One finger has to unlock clamped pliers with no more than 70 N, and this lever does it. Datum: its pivot, a 4 mm rivet with a 3 mm tail; x runs rearward to the finger, y away from the grip's floor.

It lies in a channel 9.4 mm wide inside. The floor is at y = −5.8 at x = −18.5, −8.2 at 3.5 and −12.4 at 27.5; behind that the side walls fall to −11.6 at x = 40. When locked, a rounded lobe on a 4 mm thick strut rests on the lever at (−12.6, −4.1) and presses towards the floor with about 130 N. The lobe may stand 1 mm off centre. Its front flank rises to about (−26, 0.6).

A 15 degree stroke has to lift the lobe by about 6 mm. Space behind the grip is free to x = 65. Build 50,000 a year.

The first lift needs force and the rest needs travel, so the nose works at two radii. At 12.6 mm from the pivot the lobe gets leverage: a finger at 50 mm needs 130 × 12.6 / 50 = 33 N before friction. But 15 degrees lifts only 3.3 mm there. The nose therefore runs on to a raised tip 24.5 mm from the pivot, which catches the lobe's flank and gives 6.4 mm.

Little height is free under the lobe, so I press the lever as a shallow channel from 1.2 mm 16MnCr5 and case-harden it against wear. It is 9 mm wide, with 0.2 mm of play each side in the grip. Inside it measures 6.6 mm over a round floor, so a lobe 1 mm off centre still fits, but rides about 1.2 mm higher and locks less deeply.

The pivot hole is 4.2 mm in both sides. The tail widens to a rounded spoon 11.2 mm across for the finger.

The part in CadQuery (millimetres):

```python
"""Release lever. The brief's datum, the pivot, lies at LEVER_PIVOT here, not at the origin; x and y run the same way."""

import cadquery as cq

PLAY = 0.2
LEVER_RIVET = 4
LEVER_HOLE = LEVER_RIVET + PLAY
LEVER_PIVOT = (68.5, 10.2)
LEVER_SHEET, LEVER_R = 1.2, 4.5
LEVER_ROWS = [*[(x, y, LEVER_R) for x, y in ((43, 5.7), (50, 4.9), (58, 4), (72, 3.9), (84, 5), (96, 6.7))], (110, 7.9, 5.6), (126, 8, 8)]
LEVER_OUTLINE = [(44, 0, 0), (44, 11.5, 2), (66, 15, 8), (87, 11.5, 30), (104, 16, 10), (125, 10.2, 0), (125, 0, 0)]
SPOON_PLAN = [(40, -5.6, 0), (124.5, -5.6, 5.5), (124.5, 5.6, 5.5), (40, 5.6, 0)]


def outline(corners, depth):
    """A prism, depth to each side of XY, with each corner (x, y, radius) rounded."""
    body = (
        cq.Workplane("XY", origin=(0, 0, -depth))
        .polyline([corner[:2] for corner in corners])
        .close()
        .extrude(2 * depth)
    )
    for x, y, radius in corners:
        if radius:
            body = body.edges(cq.selectors.NearestToPointSelector((x, y, 0))).fillet(radius)
    return body


def trough(rows, rim, wall=0):
    """The body inside a round-bottomed channel that opens toward y = rim, less a wall."""
    sections = []
    for x, crown, radius in rows:
        y, r = crown + radius, radius - wall
        section = (
            cq.Workplane("YZ", origin=(x, 0, 0))
            .moveTo(y, r)
            .threePointArc((y - r, 0), (y, -r))
            .lineTo(rim, -r)
            .lineTo(rim, r)
            .close()
        )
        sections.append(section.val())
    return cq.Workplane(obj=cq.Solid.makeLoft(sections))


def channel(rows, rim, wall):
    return trough(rows, rim).cut(trough(rows, 1.1 * rim, wall))


pivot_bore = cq.Workplane("XY", origin=(*LEVER_PIVOT, -20)).circle(LEVER_HOLE / 2).extrude(40)

result = (
    channel(LEVER_ROWS, 20, LEVER_SHEET)
    .intersect(outline(LEVER_OUTLINE, 10))
    .intersect(outline(SPOON_PLAN, 20).rotate((0, 0, 0), (1, 0, 0), 90))
    .cut(pivot_bore)
)
```
